Four M3 screws at ±24 and ±14.3 mm from the centre hold this lid on the rear of a servo motor, each pulling with up to 1.2 kN. It closes a 49 mm opening in an aluminium housing about 54 mm square, whose corners are recessed to 18 mm from both centre lines, and it presses on a 1 mm rubber gasket that must be squeezed by about a fifth, not crushed, to keep splash water out. The gasket has four 3 mm holes, at ±24.2 and ±9.5 mm, through which the lid can bear on the housing. Service staff take it off to reach the resolver, and the yearly need is 20,000.

The gasket should be squeezed the same however hard the screws are driven, so the cover needs stops. Die casting in A380 forms these, the four holes and the outline to size; only tumbling follows.

Each stop is 0.8 mm high, which leaves a 1 mm gasket squeezed by 20 %. It stands 4.8 mm from its screw, close enough to take the pull before the plate bends. Its top is 2.6 mm across: the full 1.2 kN would be 226 MPa, above the alloy's yield. The gasket carries part of that, so the tightening torque must be settled by test.

The plate is 4 mm thick at the rim and 2.5 mm over a shallow round recess 44 mm across. Its sides have 2° of draft and a 0.6 mm rounded rear edge.

The model, in FreeCAD:

```python
"""Rear cover."""

import math
import FreeCAD as App
import Part
from FreeCAD import Vector

FRAME = 55
HALF = FRAME / 2
ARM, RECESS_R, EDGE_R = 18, 4.2, 1.5  # half a flat side; the corner recesses clear the heads of the M5 mounting screws
GASKET_T, COVER_T, SQUEEZE = 1, 4, 0.2  # flat gaskets are squeezed by this share
DRAFT = 1
BOLT_U, BOLT_V = 14.3, 24  # the cover's screws: along a flat side, and out from the axis
M3_CLEAR = 3.4
COVER_WALL, COVER_RIM_D, COVER_STOP_D = 2.5, 44, 2.6  # four stops set the gasket's squeeze
COVER_STOP_AT = (24.2, 9.5)


def polar(radius, angle):
    return radius * math.cos(math.radians(angle)), radius * math.sin(math.radians(angle))


def turned(points, angle):
    """Points (x, y, ...) turned about the axis."""
    c, s = polar(1, angle)
    return [(x * c - y * s, x * s + y * c, *rest) for x, y, *rest in points]


def around(points, count):
    """Points repeated evenly round the axis."""
    return [p for k in range(count) for p in turned(points, 360 * k / count)]


COVER_HOLES = [(sx * BOLT_V, sy * BOLT_U) for sx in (-1, 1) for sy in (-1, 1)]
COVER_STOPS = [(sx * COVER_STOP_AT[0], sy * COVER_STOP_AT[1]) for sx in (-1, 1) for sy in (-1, 1)]


def frame_corners(half=HALF, inset=0):
    """The square with recessed corners, drawn in by inset on every side."""
    half, arm = half - inset, ARM - inset
    edge_r, recess_r = EDGE_R - inset, RECESS_R + inset
    return around([(half, arm, edge_r), (arm, arm, recess_r), (arm, half, edge_r)], 4)


def outline(corners, z):
    """A closed wire at z through square corners (x, y, radius), each rounded."""
    arcs = []
    for i, (x, y, r) in enumerate(corners):
        p = Vector(x, y, z)
        before = Vector(*corners[i - 1][:2], z) - p
        after = Vector(*corners[(i + 1) % len(corners)][:2], z) - p
        before.normalize()
        after.normalize()
        middle = p + (before + after) * (r * (1 - math.sqrt(0.5)))
        arcs.append((p + before * r, middle, p + after * r))
    edges = []
    for i, (start, middle, end) in enumerate(arcs):
        edges.append(Part.Arc(start, middle, end).toShape())
        edges.append(Part.LineSegment(end, arcs[(i + 1) % len(arcs)][0]).toShape())
    return Part.Wire(edges)


COVER_HALF = HALF - 0.3

inset = COVER_T * math.tan(math.radians(2 * DRAFT))
rear = outline(frame_corners(COVER_HALF, inset), -COVER_T)
front = outline(frame_corners(COVER_HALF), 0)
cover = Part.makeLoft([rear, front], True, True)

rear_edges = [e for e in cover.Edges if all(abs(v.Z + COVER_T) < 1e-4 for v in e.Vertexes)]
cover = cover.makeFillet(0.6, rear_edges)

rim_depth = COVER_T - COVER_WALL
cuts = [Part.makeCone(COVER_RIM_D / 2 - 1, COVER_RIM_D / 2, rim_depth, Vector(0, 0, -rim_depth))]
for x, y in COVER_HOLES:
    cuts.append(Part.makeCone(M3_CLEAR / 2 - 0.05, M3_CLEAR / 2 + 0.1, COVER_T, Vector(x, y, -COVER_T)))
cover = cover.cut(cuts)

stops = [
    Part.makeCone(COVER_STOP_D / 2 + 0.1, COVER_STOP_D / 2, GASKET_T * (1 - SQUEEZE), Vector(x, y, 0))
    for x, y in COVER_STOPS
]
cover = cover.fuse(stops).removeSplitter()

result = cover
Part.show(result)
```
